- Turns the throw of an eccentric into a short push and pull, in the feed and looper drives of a sewing machine.
- Big end: runs on a hardened, ground eccentric, 19.96 mm in diameter, at up to 4,500 rpm. The eccentric is a plain cylinder 15 mm long, without shoulders. The link runs on the 6.4 mm next to one end face, and a 2 mm hole delivers oil 3.3 mm from that face.
- Small end: swings on the hardened shoulder of a screw, 7.96 mm in diameter and 6.4 mm long, between the screw's head and the part it is screwed to.
- Centres: 32 mm apart, axes parallel.
- Load: allow 200 N along the line of centres, reversing every turn.
- Two per machine, 600 a year.

Both ends run on hardened steel, and the big one slides at 4.7 m/s. I make the whole link of phosphor bronze, so that it is its own bearing and needs no pressed-in bushes.

It is a flat piece 6 mm thick. That leaves 0.4 mm of side play on the 6.4 mm shoulder at the small end, which alone keeps the link in place sideways, and the oil hole opens near the middle of the big bore. The bores are reamed to 20 and 8 mm, for 0.04 mm of play.

Walls of 3.5 mm surround both eyes. At 200 N the two walls beside a bore, 42 mm² together, see about 5 MPa, so wear decides the size and not strength. Between the eyes the shank narrows to 10 mm, with 3 mm blends.

One thickness throughout means that the outline can be cut by laser. A jig then holds the 32 mm between the bores.

CAD program (OpenSCAD, mm):

```openscad
// Eccentric strap.

$fn = 96;

PIVOT_D = 8;
LINK = 6;
SMALL_CAM = 20;
STRAP = 32;

wall = 3.5;
waist = 10;
blend = 3;

eps = 0.01;

a = SMALL_CAM / 2 + wall;
b = PIVOT_D / 2 + wall;

// Two reamed eyes, on a waisted shank
module outline() {
    circle(r = a);
    translate([STRAP, 0]) circle(r = b);
    translate([0, -waist / 2]) square([STRAP, waist]);
}

difference() {
    // inside corners rounded to a blend
    linear_extrude(LINK)
        offset(r = -blend) offset(delta = blend) outline();

    translate([0, 0, -eps])
        cylinder(d = SMALL_CAM, h = LINK + 2 * eps);
    translate([STRAP, 0, -eps])
        cylinder(d = PIVOT_D, h = LINK + 2 * eps);
}
```
